This part joins the elbow shaft of a vacuum lifter's jib to its outer arm, and turns the air from the shaft into a pipe. Origin: centre of the shaft flange's top face; x toward the load, z up.

- Shaft: flange 92 across, four M8 threads on a 74 circle at 45°; pilot 54.9, 8 high; air bore 38; O-ring 55 × 2 round the pilot.
- Arm: two pipes of 33.7 mm along x, at y = ±85, z = 33. They pass right through, may stand 1 mm off their spacing, and must come out again. Each brings 0.24 kN m of bending.
- Air pipe: on y = 0, z = 33; flange 62 square, starting at x = 85; four M6 on a 46 square; 38 bore.
- Two rubber-capped M8 stop screws underneath, 62 from the axis, 15.5° either side of x.

It holds 50 kPa of vacuum. 60 a year.

One solid block can be clamp, bracket and air elbow at once. Milled from 6061-T6 it is light at the end of a long arm, and needs no welds that could leak.

The body is 66 high and 96 wide. A 38 bore from below meets another from the front. The pilot sits in a 55 recess with the O-ring's seat round its mouth, and a face groove seals the pipe flange. Four M8 screws pass down through the block into the shaft, with their heads sunk 9 mm.

Wings reach out to y = ±122 and grip each pipe over 55 mm. Bearing pressure is 6 × 240,000 / (33.7 × 55²) = 14 MPa. The bores are 33.8. A 2 mm slit runs from each to the outside, and two M8 screws close it, so the pipes come out again. A 1 mm lead-in at each bore gathers pipes that stand off their spacing. The wings' inside corners have a radius of 12.

CAD program (FreeCAD, mm):

```python
"""Elbow block."""

import math
import FreeCAD as App
import Part
from FreeCAD import Vector

AIR_D = 38
CORD = 2
GROOVE_W = 2.5
GROOVE_DEPTH = 1.6
PIPE_RING = 44
ELBOW_PCD = 74
ELBOW_PILOT_D = 55
ELBOW_STOP_R = 62
ELBOW_STOP_ANGLE = 15.5
BLOCK_H, BLOCK_W, BLOCK_BACK, BLOCK_FRONT, WING_X, WING_Y, WING_SCREW_X, WING_SCREW_Y = 66, 96, -50, 85, 30, 122, (44, 71), 112
LEG_D = 33.7
LEG_Y = 85
LEG_BORE, SLIT, SPOT_D, SPOT_DEPTH = LEG_D + 0.1, 2, 15, 9  # clamps for the legs, and the counterbores for M8
LEG_LEAD_IN = 1
PAD_HOLES = 46
UP = Vector(0, 0, 1)
DOWN = Vector(0, 0, -1)
EAST = Vector(1, 0, 0)
PITCH = {4: 0.7, 5: 0.8, 6: 1, 8: 1.25, 10: 1.5, 12: 1.75, 16: 2}
CLEAR = {4: 4.5, 5: 5.5, 6: 6.6, 8: 9, 10: 11, 12: 13.5, 16: 18}


def sin(angle):
    return math.sin(math.radians(angle))


def cos(angle):
    return math.cos(math.radians(angle))


def radial(radius, angle, z=0):
    return (radius * cos(angle), radius * sin(angle), z)


def ring_of(diameter, count, start=0, z=0):
    return [radial(diameter / 2, start + 360 * k / count, z) for k in range(count)]


def corners(long, wide):
    return [(i * long / 2, j * wide / 2) for i in (-1, 1) for j in (-1, 1)]


def facing(point, normal=UP):
    """A place whose z points along the normal."""
    across = EAST if abs(normal.z) > 0.99 else UP.cross(normal)
    return App.Placement(Vector(*point), App.Rotation(across, normal.cross(across), normal, "ZXY"))


def drill(d, depth, points, normal=UP):
    """Holes from points on a face whose outward normal is given."""
    holes = []
    for point in points:
        hole = Part.makeCylinder(d / 2, depth, Vector(0, 0, -depth))
        hole.Placement = facing(point, normal)
        holes.append(hole)
    return holes


def tap(d, depth, points, normal=UP):
    """Blind tapped holes, with the tap drill's run-out."""
    return (drill(d, depth, points, normal)
            + drill(round(d - PITCH[d] + 0.01, 1), depth + 3 * PITCH[d], points, normal))


def ring_groove(bore, points, normal=UP):
    """Face grooves for an O-ring of that bore."""
    outer = drill(bore + CORD + GROOVE_W, GROOVE_DEPTH, points, normal)
    inner = drill(bore + CORD - GROOVE_W, GROOVE_DEPTH, points, normal)
    return [o.cut(i) for o, i in zip(outer, inner)]


WING_SCREWS_AT = [(x, side * WING_SCREW_Y, BLOCK_H) for side in (-1, 1) for x in WING_SCREW_X]
ELBOW_STOPS_AT = [radial(ELBOW_STOP_R, side * ELBOW_STOP_ANGLE) for side in (-1, 1)]
BLOCK_SCREWS_AT = ring_of(ELBOW_PCD, 4, 45, BLOCK_H)
PIPE_SCREWS_AT = [(BLOCK_FRONT, y, BLOCK_H / 2 + z) for y, z in corners(PAD_HOLES, PAD_HOLES)]
LEGS_AT = [(BLOCK_FRONT, side * LEG_Y, BLOCK_H / 2) for side in (-1, 1)]
RISE_DEPTH, PILOT_DEPTH = BLOCK_H / 2 + AIR_D / 2 + 2, 9
PILOT_RING = (ELBOW_PILOT_D + 6.5, 1.6)  # seat of the O-ring 55 x 2

plan = Part.makePolygon([
    Vector(BLOCK_BACK, -BLOCK_W / 2, 0),
    Vector(WING_X, -BLOCK_W / 2, 0),
    Vector(WING_X, -WING_Y, 0),
    Vector(BLOCK_FRONT, -WING_Y, 0),
    Vector(BLOCK_FRONT, WING_Y, 0),
    Vector(WING_X, WING_Y, 0),
    Vector(WING_X, BLOCK_W / 2, 0),
    Vector(BLOCK_BACK, BLOCK_W / 2, 0),
    Vector(BLOCK_BACK, -BLOCK_W / 2, 0),
])
block = Part.Face(plan).extrude(Vector(0, 0, BLOCK_H))
upright = [e for e in block.Edges if e.BoundBox.ZLength > BLOCK_H - 1]
block = block.makeFillet(3, [e for e in upright if abs(e.CenterOfMass.y) > WING_Y - 1])
upright = [e for e in block.Edges if e.BoundBox.ZLength > BLOCK_H - 1]
block = block.makeFillet(12, [e for e in upright if abs(abs(e.CenterOfMass.y) - BLOCK_W / 2) < 0.01])

cuts = drill(AIR_D, RISE_DEPTH, [(0, 0, 0)], DOWN)
cuts += drill(ELBOW_PILOT_D, PILOT_DEPTH, [(0, 0, 0)], DOWN)
cuts += drill(*PILOT_RING, [(0, 0, 0)], DOWN)
cuts += drill(AIR_D, BLOCK_FRONT, [(BLOCK_FRONT, 0, BLOCK_H / 2)], EAST)
cuts += ring_groove(PIPE_RING, [(BLOCK_FRONT, 0, BLOCK_H / 2)], EAST)
cuts += tap(6, 12, PIPE_SCREWS_AT, EAST)
cuts += drill(CLEAR[8], BLOCK_H, BLOCK_SCREWS_AT)
cuts += tap(8, 14, ELBOW_STOPS_AT, DOWN)
cuts += drill(LEG_BORE, BLOCK_FRONT - WING_X, LEGS_AT, EAST)
for p in LEGS_AT:
    lead_in = Part.makeCone(LEG_BORE / 2, LEG_BORE / 2 + LEG_LEAD_IN, LEG_LEAD_IN, Vector(0, 0, -LEG_LEAD_IN))
    lead_in.Placement = facing(p, EAST)
    cuts.append(lead_in)
for y in (-WING_Y, LEG_Y):
    cuts.append(Part.makeBox(2 * (BLOCK_FRONT - WING_X), WING_Y - LEG_Y, SLIT,
                             Vector(WING_X, y, BLOCK_H / 2 - SLIT / 2)))
cuts += drill(8, BLOCK_H, WING_SCREWS_AT)
cuts += drill(CLEAR[8], BLOCK_H / 2, WING_SCREWS_AT)
cuts += drill(SPOT_D, SPOT_DEPTH, BLOCK_SCREWS_AT + WING_SCREWS_AT)

for tool in cuts:
    block = block.cut(tool)

result = block.removeSplitter()
Part.show(result)
```
